Two of these pins, 6,000 a year, are the hinge of a switch lever on its door bracket. Measured inward from the outer face of the lever's nylon arm, each passes 4.5 mm of arm and then 3 mm of steel flange, both bored 8.2 mm, and holds a wave washer of 14 mm outside diameter, 0.5 mm high, against the arm's outer face. At the lower pin, a coil spring sweeps past 3.5 mm outside that face, and the end of a drive shaft lies 4.5 mm beyond the flange; the lever turns 90 degrees, rarely and dry, and a 250 N hand force 193 mm from the pivot, resisted 27 mm from it on the same side, loads the two pins with 250 × 193 / 27 − 250 = 1,540 N.

Space on both sides shapes this pin more than load does. Each pin takes 770 N across its full 8 mm section, 770 / 50 = 15 MPa in shear, so free-cutting steel is strong enough. The pin is turned, grooved and parted off bar.

The head is 16 mm across, to cover the 14 mm wave washer, but only 2 mm thick. With the washer's 0.5 mm it leaves 1 mm to the passing spring.

Under the head, 0.5 + 4.5 + 3 = 8 mm of washer, arm and flange are held. A groove 0.75 mm wide and 6 mm in diameter starts exactly there and takes a standard retaining clip, so the pin can be fitted from outside and locked from inside. The groove lies clear of the joint between arm and flange, where the shear acts. The shank ends 3 mm past the flange, which leaves 1.5 mm to the drive shaft. A 0.5 mm chamfer helps it into the bores.

The part in FreeCAD (millimetres):

```python
"""Pivot pin. Z = 0 is the underside of the head, 0.5 mm outside the arm's outer face; the shank runs inward, to -Z."""

import FreeCAD as App
import Part
from FreeCAD import Vector

ARM_T = 4.5
HANDLE_PIN = 8
BRACKET_T = 3
PIVOT_GRIP, CLIP_GROOVE = 0.5 + ARM_T + BRACKET_T, (6, 0.75)  # wave washer, arm and bracket; DIN 6799
PIVOT_HEAD, PIVOT_L = (16, 2), PIVOT_GRIP + 3

head = Part.makeCylinder(PIVOT_HEAD[0] / 2, PIVOT_HEAD[1])
shank = Part.makeCylinder(HANDLE_PIN / 2, PIVOT_L, Vector(0, 0, -PIVOT_L))
pin = head.fuse(shank).removeSplitter()
pin = pin.makeChamfer(0.5, [e for e in pin.Edges if abs(e.CenterOfMass.z + PIVOT_L) < 1e-4])

groove_base = Vector(0, 0, -PIVOT_GRIP - CLIP_GROOVE[1])
groove = Part.makeCylinder(HANDLE_PIN, CLIP_GROOVE[1], groove_base)
groove = groove.cut(Part.makeCylinder(CLIP_GROOVE[0] / 2, CLIP_GROOVE[1], groove_base))
pin = pin.cut(groove)

result = pin
Part.show(result)
```
